Each of a dispensing machine's four belt axes turns its belt round a free wheel. This piece carries the wheel's pin and sets its position. Datum: the pin's axis, and the face toward the wheel.

- Pin: 8 mm ground spigot, 5.8 mm long, pressed in square to the face.
- Wheel: 24 mm across, 1 mm above the face. On two axes a mounting wall lies 7 mm below the wheel; on the other two, the piece hangs under a 12 mm plate that meets its wheel-side face.
- Wall and plate: M4 screws 24 mm behind the pin, 11 mm apart, from either side. The wall's slots allow 6 mm of adjustment.
- On the wall, a fixed block begins 38 mm behind the pin. Its M3 draw screw runs 3 mm below the face.
- Belt pull: up to 200 N in each of the two runs that leave the wheel, 10 mm above the face.
- Channel width: 40 mm.
- Quantity: 800 a year.

One piece has to suit two mountings, so both faces are flat and the two M4 threads go right through: screws can enter from either side.

I mill it from 6061-T6 plate, 43 x 26 x 6 mm. Six millimetres fills the space under the wheel but for 1 mm, and gives the pressed spigot its full seat. The 8 mm hole is reamed, because the pin's squareness decides how the belt tracks.

The M3 thread enters the end at mid-thickness, 12 mm deep. It passes between the M4 threads with 2 mm of metal on each side. The end stands 4 mm from the fixed block, which leaves room to draw the belt tight.

The belt's two runs bend the plate with 2·200·13 = 5,200 N mm. Across the screw holes that is about 48 MPa, and 6061-T6 yields at some 240 MPa, so thickness is set by the pin and threads, not by strength.

The part in FreeCAD (millimetres):

```python
"""Idler slider."""

import FreeCAD as App
import Part
from FreeCAD import Vector

PITCH = {3: 0.5, 4: 0.7, 5: 0.8, 6: 1.0, 8: 1.25}
TAP_DRILL = {3: 2.5, 4: 3.3, 5: 4.2, 6: 5.0, 8: 6.8}


def grid(xs, ys):
    return [(x, y) for x in xs for y in ys]


def pair(half, about=0):
    return (about - half, about + half)


SLIDER_T = 6
SLIDER_W = 26
SLIDER_XS = (-34, 9)
SLIDER_SCREWS = grid((-24,), pair(5.5))
PIN_SEAT = 8

LEFT = Vector(-1, 0, 0)
UP = Vector(0, 0, 1)


def disc(d, zs):
    return Part.makeCylinder(d / 2, zs[1] - zs[0], Vector(0, 0, zs[0]))


def pad(size, zs, spot=(0, 0)):
    """Rounded rectangle (length, width, corner radius) between two heights."""
    length, width, radius = size
    corner = Vector(spot[0] - length / 2, spot[1] - width / 2, zs[0])
    box = Part.makeBox(length, width, zs[1] - zs[0], corner)
    uprights = [e for e in box.Edges if e.BoundBox.ZLength > (zs[1] - zs[0]) / 2]
    return box.makeFillet(radius, uprights)


def drill(shape, places, way, d, depth):
    return shape.cut([Part.makeCylinder(d / 2, depth, place, -way) for place in places])


def tap(shape, places, way, m, depth):
    """Blind threads; the tap drill goes three pitches further."""
    shape = drill(shape, places, way, TAP_DRILL[m], depth + 3 * PITCH[m])
    return drill(shape, places, way, m, depth)


slider = pad((SLIDER_XS[1] - SLIDER_XS[0], SLIDER_W, 2), (-SLIDER_T, 0), (sum(SLIDER_XS) / 2, 0))
slider = drill(slider, [Vector(x, y, 0) for x, y in SLIDER_SCREWS], UP, 4, SLIDER_T)
slider = slider.cut(disc(PIN_SEAT, (-SLIDER_T, 0)))  # H7, for the pin
slider = tap(slider, [Vector(SLIDER_XS[0], 0, -SLIDER_T / 2)], LEFT, 3, 12)

result = slider
Part.show(result)
```
